A 10 litre water tank stands on this piece at the back of a cleaning robot, above the pump. Take as datum the robot's centre line and the rear faces of two 40 mm posts, whose inner faces are 200 mm to each side; left and right are as seen from the robot's front. The piece rests on a frame of 40 mm bars with 8.2 mm slots: one between the posts, one centred 220 mm behind the datum, and one along each side, 480 mm apart over their outer faces.

The tank's 210 × 146 mm foot is centred 69 mm to the right and 102 mm back. Four cage posts, each with an M5 thread in its foot, stand at 48 mm left and 186 mm right, 17 and 187 mm back. The tank is lowered in with a 34 mm strainer below it, at 115 mm right and 61 mm back. An 8 mm hose comes up 110 mm left and 49 mm back, in a bush for a 25 mm hole. Full tank and cage weigh about 12 kg. Ten are needed yearly.

The clear opening in the frame is 400 × 200 mm. A 3 mm plate of 5052 is enough for it: even if the tank's pressure of 3.5 kPa covered the whole opening, the stress would be about 10 MPa and the sag about 0.3 mm. The alloy needs no paint against spilled water.

The plate is laser-cut and flat. Behind the posts it is 480 mm wide and covers the frame to its outer faces. A 398 mm tab runs forward between the posts onto the front bar, with 1 mm free at each side.

Four 5.5 mm holes, 120 mm to each side over the front and rear bars, take screws into slot nuts. Four more hold the cage posts from below.

The outlet hole is 52 mm, so the 34 mm strainer passes with 9 mm to spare all round and the tank lifts out complete. The hose has its own 25 mm hole.

CAD program (FreeCAD, mm):

```python
"""Step. x = 0 is the robot's centre line, +x is right and +y is back; y = 0 lies 9 mm behind the posts' rear faces, and z = 0 is the underside."""

import FreeCAD as App
import Part
from FreeCAD import Vector

CLEAR = {2.5: 2.9, 3: 3.4, 4: 4.5, 5: 5.5, 6: 6.6, 8: 9, 12: 13}  # clearance holes
PROFILE = 40
FRAME_X = 220
FRONT_Y = -269
BAY = 200
STEP_T = 3
MID_Y = FRONT_Y + BAY + PROFILE
REAR_Y = MID_Y + BAY + PROFILE
CROSS = 2 * FRAME_X - PROFILE
PANEL_X = FRAME_X + PROFILE / 2
CAGE_X = (-48, 186)
CAGE_Y = (8, 178)
TANK_OUTLET = (115, 52)
OUTLET_D = 52
STEP_PORT = (-110, 40)
PORT_D = 25
MID_FACE = MID_Y + PROFILE / 2
REAR_FACE = REAR_Y + PROFILE / 2
STEP_SCREWS = [(side * x, y) for side in (-1, 1) for x, y in ((120, MID_Y), (120, REAR_Y))]
CAGE_POSTS = [(x, y) for y in CAGE_Y for x in CAGE_X]


def plate(outline, thick, *drilled):
    """A flat piece from its corners, and holes given as (spots, diameter)."""
    corners = [Vector(x, y, 0) for x, y in outline]
    piece = Part.Face(Part.makePolygon(corners + corners[:1])).extrude(Vector(0, 0, thick))
    holes = [Part.makeCylinder(d / 2, thick + 2, Vector(x, y, -1)) for spots, d in drilled for x, y in spots]
    return piece.cut(holes)


tab, post = CROSS / 2 - 1, MID_FACE + 0.5
outline = [(-tab, MID_Y - PROFILE / 2), (tab, MID_Y - PROFILE / 2), (tab, post), (PANEL_X, post), (PANEL_X, REAR_FACE), (-PANEL_X, REAR_FACE), (-PANEL_X, post), (-tab, post)]

result = plate(outline, STEP_T, (STEP_SCREWS + CAGE_POSTS, CLEAR[5]), ([STEP_PORT], PORT_D), ([TANK_OUTLET], OUTLET_D))
Part.show(result)
```
